While a wafer's back is scrubbed, its device face looks down and may be touched only in the outer 3 mm, so four pins on a spinning disc must carry the 200 x 0.725 mm wafer by its edge and centre it within about 0.6 mm. Each pin stands in a 4 mm reamed hole through the 7 mm disc, 101.8 mm from the spindle axis at 58, 122, 238 or 302°, and holds the wafer's underside 17 mm above the disc; a robot fork's tine passes 10 mm to one side of the pin's axis. The disc turns at 3000 rpm under pure water, where a 53 g wafer lying 0.6 mm off centre pushes with 0.053 x 0.0006 x 314² = 3.1 N; a year's machines take 480 pins.

The pin needs a ledge for the wafer's edge and a stop beside it. Both are turned in one piece from PEEK, which puts no metal on the wafer and stands pure water.

The 8 mm body ends in a shoulder at 17 mm. Inside its 0.3 mm chamfer it starts at 101.8 - 3.7 = 98.1 mm radius, so it touches only 1.9 mm of the wafer, or 2.2 mm when the rim lies against the stop. The 3 mm nose stands at 100.3 mm radius and lets the wafer shift by at most 0.3 / cos 58° = 0.57 mm. It is straight for 2 mm, more than the wafer's thickness, then tapers to 1.5 mm and guides in a wafer set down up to 1 mm off.

The 4.04 mm foot presses into the disc over its full 7 mm. At 3000 rpm the pin's own 1.1 g above the disc pulls outward with 11 N at 8.7 mm height. With the wafer's push that makes about 150 N mm, or 23 MPa in the foot, well within what PEEK bears. The body clears the fork by 6 mm.

The part in CadQuery (millimetres):

```python
"""Chuck pin."""

import cadquery as cq

PASS_Z = 1060  # a wafer's underside where it is handed over
CHUCK_SEAT_Z = 1022
RIM_DISC = (214, 14, 21)

rest, foot = PASS_Z - CHUCK_SEAT_Z - RIM_DISC[2], RIM_DISC[1] - RIM_DISC[2]
edge = 0.3

result = (
    cq.Workplane("XZ")
    .moveTo(0, foot)
    .lineTo(4.04 / 2 - edge, foot)
    .lineTo(4.04 / 2, foot + edge)
    .lineTo(4.04 / 2, 0)
    .lineTo(8 / 2 - edge, 0)
    .lineTo(8 / 2, edge)
    .lineTo(8 / 2, rest - edge)
    .lineTo(8 / 2 - edge, rest)
    .lineTo(3 / 2, rest)
    .lineTo(3 / 2, rest + 2)
    .lineTo(1.5 / 2, rest + 3.5)
    .lineTo(0, rest + 3.5)
    .close()
    .revolve(360, (0, 0), (0, 1))
)
```
